An air tube runs along each digit of a powered glove, and a holder at each end takes its thrust. This part joins either kind of holder to the cloth. Datum: tube axis, y from the holder toward the tube's folds; mm.

- Cloth: 2 thick, stretchy, face 14.1 below the axis; what is sewn on sinks in by 0.4. The part goes on while the cloth is still open, before the tall holder.
- Holders: ABS; two legs ending 13.1 below the axis, faces 12.8 apart inside and 16 outside; free between them up to 8.9 below the axis.
- Inlet holder: legs y−4 to 4.
- Tip holder: front face y−5.2 with R3.5 corners, inner wall y−4.05, legs back to y6.
- Folds: Ø20, first crest no nearer than y6 at the inlet holder and y8.2 at the tip holder.
- Thrust: 23 N along the axis.
- 200,000 a year.

The thrust acts 14.5 mm above the sole's underside, so tipping decides the shape: 23.3 N × 14.5 mm = 338 N mm. An 8 mm base with four stitch holes would load its farthest holes with about 25 N each. Mine runs on under the folds to 17.2 mm and has eight holes, which brings that down to about 7 N.

It is injection moulded in ABS, so the holder can be cemented to it. The sole is 1.4 mm thick and is sewn on like a button, through 1.8 mm holes. Two rails, 1.2 mm thick and 4 mm high, stand inside the holder's legs with 0.05 mm for cement and give the joint its area. Their outer top edges are chamfered to lead the legs on. Beyond y 4 the rails slope down to 0.8 mm, clear of the folds.

The rear corners have the tip holder's 3.5 mm radius, so the two are flush there.

The part in build123d (millimetres):

```python
"""End base. Its length keeps the thrust from tipping the inlet holder or the tip holder."""

from math import radians, tan
from build123d import *

DRAFT = 1
CLIP_W = 16
CLIP_L = 8
CLIP_FOOT = 14.5
CLIP_WALL = 1.6
CHEEK_R = 3.5
SOLE_T, RAIL_T, RAIL_H, CEMENT, TACK = 1.4, 1.2, 4, 0.05, (5, 3.8)  # TACK: the pitch of four stitch holes
END_BASE, END_TACKS = (-5.2, 12), (-0.4, 7.2)  # under either holder it reaches on under the folds, with two tacks
THREAD_D = 1.8


def rounded(corners, plane=Plane.XY):
    """A face through corners (x, y, radius), anticlockwise."""
    with BuildSketch(plane) as outline:
        Polygon(*[c[:2] for c in corners], align=None)
        for x, y, radius in corners:
            if radius:
                fillet(outline.vertices().sort_by_distance((x, y, 0))[0], radius)
    return outline.sketch


def oblong(x0, y0, x1, y1, radius=0):
    return [(x0, y0, radius), (x1, y0, radius), (x1, y1, radius), (x0, y1, radius)]


def about(x, y, width, length, radius=0):
    return oblong(x - width / 2, y - length / 2, x + width / 2, y + length / 2, radius)


def level(z):
    return Plane.XY.offset(z)


def turned(outline, axis=Axis.Y):
    """A solid of revolution about Y or Z from (radius, distance along the axis)."""
    with BuildPart() as solid:
        with BuildSketch(Plane.XY if axis == Axis.Y else Plane.XZ):
            Polygon(*outline, align=None)
        revolve(axis=axis)
    return solid.part


def posts(places, diameter, tip_z, root_z, draft=DRAFT):
    """Round bosses or core pins that widen from their tips to their roots."""
    spread = abs(root_z - tip_z) * tan(radians(draft))
    post = turned([(0, tip_z), (diameter / 2, tip_z), (diameter / 2 + spread, root_z), (0, root_z)], Axis.Z)
    return [Pos(x, y) * post for x, y, *_ in places]


LEG_Z = SOLE_T - CLIP_FOOT
ends = END_BASE
tacks = END_TACKS
rear_corner = CHEEK_R

half, rail_x = CLIP_W / 2, CLIP_W / 2 - CLIP_WALL - CEMENT - RAIL_T / 2
with BuildPart() as base:
    extrude(rounded([(-half, ends[0], rear_corner), (half, ends[0], rear_corner), (half, ends[1], 0.6), (-half, ends[1], 0.6)], level(LEG_Z)), SOLE_T, dir=(0, 0, -1), taper=DRAFT)
    with BuildSketch(level(LEG_Z)):
        with Locations(*[(side * rail_x, (ends[1] - CLIP_L / 2) / 2) for side in (-1, 1)]):
            Rectangle(RAIL_T, ends[1] + CLIP_L / 2)
    extrude(amount=RAIL_H, taper=0.6)
    chamfer(base.edges().group_by(Axis.Z)[-1].filter_by(lambda edge: abs(edge.center().X) > rail_x + RAIL_T / 4), 0.3)
    if ends[1] > CLIP_L / 2:
        extrude(rounded([(CLIP_L / 2, LEG_Z + RAIL_H, 0), (ends[1], LEG_Z + 0.8, 0), (ends[1], LEG_Z + RAIL_H, 0)], Plane.YZ), half, both=True, mode=Mode.SUBTRACT)
    add(posts([(x, y) for tack in tacks for x, y, _ in about(0, tack, *TACK)], THREAD_D, -CLIP_FOOT, LEG_Z), mode=Mode.SUBTRACT)

result = base.part
```
